The middle bone of a motor-driven finger. Origin on its first joint; x toward the fingertip, y toward the finger's back.

- First joint: the finger's base is a fork with an 8.3 mm gap and bushes for 2 mm pins. Bend 0 to 90 degrees. Pushed back, the bone stops within 5 degrees past straight, on the base's 2 mm pin 3.7 mm above the joint.
- A 1.9 mm pull link on the middle plane turns it by a 2 mm pin at (3.2, -4.4), with up to about 750 N.
- End joint at (25, 0): the fingertip has an 8 mm tongue with fixed 2 mm pins. It bends to 60 degrees and, when it opens, stops against this piece's end face at x = 29.8.
- A second 1.9 mm link crosses on the middle plane, from the pin above the first joint to the palm side of the end joint.
- A cable clip, 3.8 mm along x and 8 mm along y, is glued on one side at x = 19.
- Sweat. 40 a year.

Both links run on the middle plane, so the piece is hollow there. An 8 mm tongue enters the base's fork, and a 2.2 mm slot splits it for the links. The first joint therefore has a short pin in each half instead of one through pin.

Toward the tip the body is 13.5 mm wide, with two cheeks of 2.6 mm and an 8.3 mm channel, open to the palm, for the fingertip's tongue. A web of about 1 mm joins the cheeks across the back and ends at x = 20.5, where the tip needs room.

I mill it from 7075 and have it anodised, as the bare alloy pits in sweat. The pull pin turns in two bronze bushes: 750 N on 2 x 2 x 2.55 mm is 74 MPa. The tongue keeps 1.3 mm of metal round them. Pins and bushes get 0.03 mm of play for bonding, as pressed ones could crack such walls in sweat. A lip on the tongue makes the back stop. A 4.5 mm hole through the cheeks saves a little mass and stays clear of the clip.

CAD program (CadQuery, mm):

```python
"""Middle phalanx."""

import math
import cadquery as cq


def polar(origin, radius, degrees):
    return (origin[0] + radius * math.cos(math.radians(degrees)), origin[1] + radius * math.sin(math.radians(degrees)))


BOND = 0.03  # play of a seat for retaining compound: nothing is pressed into the thin 7075 walls, which would crack in sweat
TOOL_R = 1.6  # inside corners of milled pieces
FIRST_L, MIDDLE_L = 43, 25
FINGER_W = 13.5
SLOT_W = 8.3
TONGUE_W = 8
LINK_SLOT = 2.2
PIN_D = 2
JOINT_BUSH_D = 4
PIN_BED = PIN_D + BOND
FINGER_EDGE = 0.7
CURL_ANCHOR = (FIRST_L, 3.7)
PULL_PIN = polar((0, 0), 5.5, -54)
END_FACE = 4.8
MIDDLE_OUTLINE = [(3, -8.3), (27, -4.8, 2), (MIDDLE_L + END_FACE, -0.8, 3), (MIDDLE_L + END_FACE, 4.4, 1), (3, 4.9)]
MIDDLE_STEP = [(-6, -11), (9.2, -11), (7.1, -2.8, 3.5), (4.4, 7), (-6, 7)]
BACK_STOP, TONGUE_TOP = 3.5, 2.4  # so many degrees past straight a lip of the tongue meets the curl link's anchor pin
STOPPED_PIN = polar((0, 0), CURL_ANCHOR[1], 90 - BACK_STOP)
TONGUE_LIP = STOPPED_PIN[0] + TOOL_R - math.sqrt((TOOL_R - PIN_D / 2)**2 - (TONGUE_TOP + TOOL_R - STOPPED_PIN[1])**2)
MIDDLE_TONGUE = [(-2.5, TONGUE_TOP, 2.1), (-2.5, -1.5, 2.3), (1.2, -7.9, 3), (9, -7.45), (9, 4.78), (TONGUE_LIP, 4.93), (TONGUE_LIP, TONGUE_TOP, TOOL_R)]
CHANNEL_START, WEB_FACE, WEB_END = 10.5, 3.6, 20.5
LIGHT_HOLE_AT, LIGHT_HOLE_D = (14.3, -2.7), 4.5


def outline(corners, z=0, plane="XY"):
    """A polygon; a third number rounds its corner."""
    points = [c[:2] for c in corners]
    sketch = cq.Sketch().polygon(points + points[:1])
    for corner in corners:
        if len(corner) > 2:
            nearest = cq.NearestToPointSelector((*corner[:2], 0))
            sketch = sketch.reset().vertices(nearest).fillet(corner[2])
    return cq.Workplane(plane).workplane(offset=z).placeSketch(sketch.reset())


def open_slot(closed, beyond, width, radius=TOOL_R, z=0):
    """Seen from the finger's back: a slot from its closed end to beyond the piece."""
    return [(closed, z - width / 2, radius), (beyond, z - width / 2), (beyond, z + width / 2), (closed, z + width / 2, radius)]


CHANNEL, WINDOW = open_slot(CHANNEL_START, 38, SLOT_W), open_slot(WEB_END, 38, SLOT_W)

middle = (
    outline(MIDDLE_OUTLINE, -FINGER_W / 2)
    .extrude(FINGER_W)
    .faces("<Z or >Z")
    .edges()
    .chamfer(FINGER_EDGE)
    .cut(outline(MIDDLE_STEP, -FINGER_W).extrude(2 * FINGER_W))
    .union(outline(MIDDLE_TONGUE, -TONGUE_W / 2).extrude(TONGUE_W))
    .cut(outline(CHANNEL, -WEB_FACE, "XZ").extrude(15))
    .cut(outline(WINDOW, plane="XZ").extrude(-10))
    .cut(cq.Workplane("XZ").workplane(offset=-10).slot2D(2 * CHANNEL_START + LINK_SLOT, LINK_SLOT).extrude(20))
)

side = cq.Workplane("XY", origin=(0, 0, FINGER_W / 2))
middle = middle.copyWorkplane(side).pushPoints([(0, 0)]).hole(PIN_BED)
middle = middle.copyWorkplane(side).pushPoints([PULL_PIN, (MIDDLE_L, 0)]).hole(JOINT_BUSH_D)
middle = middle.copyWorkplane(side).pushPoints([LIGHT_HOLE_AT]).hole(LIGHT_HOLE_D)

result = middle
```
